We need a carrier for the battery of an indoor delivery robot. The pack is 170 wide, 260 long and 90 mm high, with its edges rounded to 5 mm, and weighs 6 kg.

Take the pack's middle as datum, with y along its length. It lies over two steel beams whose tops are level; their straight inner edges run across at y −70 and +80. The beams have M6 threads at x ±40, y ±144. The same screws hold a strap over each end of the pack; each strap's foot is 100 wide and reaches 24 mm out from the pack's end.

Stay within x ±100 and y ±160, where screw heads and a fan begin. The robot climbs 10 degree ramps and jolts over thresholds, so the pack must not wander sideways. The pack slides out lengthwise for service, toward −y, where the screw heads stand 4.4 mm above the beam. Dry indoor air. 600 a year.

The load is small: 59 N spread over 260 mm, with a 150 mm gap between the beams. A flat sheet 167 wide and 2 thick sees 0.227 × 150² / 8 = 640 N mm over 111 mm³, about 6 MPa. So 2 mm mild steel is ample, laser-cut, bent and zinc-plated.

The side walls are there to guide the pack, not for stiffness. They stand 24 mm high along its full 260 mm, with their inner faces 171 mm apart, which leaves 0.5 mm a side. The pack's rounded edges clear the 2 mm radius inside the bends. The ends have no walls, so the pack can slide out once the strap at −y is off. The screw heads beyond that end stand 2.4 mm above the tray's floor, so the pack is lifted about 3 mm to pass over them.

The floor runs 24 mm past the pack at each end, to 308 mm, so each strap's foot lies wholly on it. Four 6.6 mm holes at x ±40, y ±144 let the strap screws clamp the tray as well, and it needs no fixings of its own. The corners are rounded to 8 mm.

The model, in CadQuery:

```python
"""Battery tray."""

import cadquery as cq

SHEET = 2
BATTERY = (170, 260, 90)
STRAP_FOOT = 22
STRAP_X = 40
STRAP_SCREW = BATTERY[1] / 2 + 14  # from the battery's middle
CLEAR = {2.2: 2.6, 2.9: 3.4, 3: 3.4, 3.5: 4, 4: 4.5, 5: 5.5, 6: 6.6, 8: 9}


def flange(edge, width, leg, t=SHEET):
    """A leg bent up from the edge of a sheet, with an inner radius of one thickness. edge: the distance of that edge from the sheet's middle."""
    return (
        cq.Workplane("XZ")
        .lineTo(edge, 0)
        .tangentArcPoint((2 * t, 2 * t))
        .line(0, leg - 2 * t)
        .line(-t, 0)
        .line(0, 2 * t - leg)
        .tangentArcPoint((-t, -t))
        .lineTo(0, t)
        .close()
        .extrude(width / 2, both=True)
    )


edge = BATTERY[0] / 2 + 0.5 - SHEET
tray = (
    cq.Workplane("XY")
    .box(
        2 * edge,
        BATTERY[1] + 2 * (STRAP_FOOT + SHEET),
        SHEET,
        centered=(True, True, False),
    )
    .edges("|Z")
    .fillet(8)
    .faces(">Z")
    .workplane()
    .rect(2 * STRAP_X, 2 * STRAP_SCREW, forConstruction=True)
    .vertices()
    .hole(CLEAR[6])
)
side = flange(edge, BATTERY[1], 24)

result = tray.union(side).union(side.mirror("YZ"))
```
